A mower's cutting deck hangs on four links, and this pin joins one link to the deck. Datum: x outward from the mower's middle, in mm.
- The link has a plastic bush with a 6.0 mm bore, from x = 84.1 to 88.1. It swings through up to 33 degrees in all, as the height is set or tall grass lifts the deck.
- The deck is a hollow plastic tower with two walls, each 3.5 thick, with 6 mm holes. Its inner face is at x = 88.4 or more, its outer face at 110.1 or less.
- The deck weighs about 1.8 kg, and its weight acts up to 148 mm behind the pins. The pins on each side are 40 mm apart in height. Allow for one side carrying everything.
- The pin goes in from the inside, and must come out again for repair.
- Wet grass and fertiliser.
- 120,000 a year.

The deck's weight works as a couple on the pins: 18 N x 148 / 40 = 67 N, if one side takes it all. The bush's middle is about 4.5 mm from that of the tower's inner wall, so a 5.9 mm pin is bent with 67 x 4.5 / 20 = 15 MPa. Plain low-carbon steel is ample, and at 120,000 a year cold heading makes it fastest, with almost no waste. Heading can't form the clip's groove, so that is turned in afterwards, before plating. Zinc plating keeps off the rust.

The shank is 0.1 mm under the bush's bore, which leaves it free to turn after plating. It runs through both walls of the tower, so the deck holds it at two places 18 mm apart and it can't tip.

A head, 10 mm across and 2 mm thick, stops it inside the link. A groove 26.4 mm from the head takes a standard 5 mm E-clip, just clear of the tower's outer face, so the pin comes out without damage. Both ends are chamfered.

CAD program (build123d, mm):

```python
"""Deck pin. Its head bears at z = 0, which is x = 84.0 on the mower; z runs outward, as x does."""

from build123d import *

ARM_OUT = 109
LINK_T = 2.5
LINK_X = 84.6
PIN_CHAMFER, PIN_END = 0.4, 2.6
LINK_PIN_D, HEAD_D, HEAD_T, ECLIP_GROOVE, ECLIP_SLOT = 6, 10, 2, 5, 0.75  # DIN 6799 5
LINK_PIN_PLAY = 0.1
HANGER_X = 81
DECK_PIN_X = LINK_X - 0.6  # where the head of a deck pin bears
PIN_GRIPS = {"deck": ARM_OUT + 1.4 - DECK_PIN_X, "hanger": LINK_X + LINK_T + 0.7 - HANGER_X}
grip = PIN_GRIPS["deck"]

r = (LINK_PIN_D - LINK_PIN_PLAY) / 2
with BuildPart() as pin:
    with BuildSketch(Plane.XZ):
        Polygon((0, -HEAD_T), (HEAD_D / 2, -HEAD_T), (HEAD_D / 2, 0), (r, 0), (r, grip), (ECLIP_GROOVE / 2, grip), (ECLIP_GROOVE / 2, grip + ECLIP_SLOT),
                (r, grip + ECLIP_SLOT), (r, grip + PIN_END), (0, grip + PIN_END), align=None)
    revolve(axis=Axis.Z)
    ends = pin.edges().filter_by(GeomType.CIRCLE).sort_by(Axis.Z)
    chamfer([ends[0], ends[-1]], PIN_CHAMFER)

result = pin.part
```
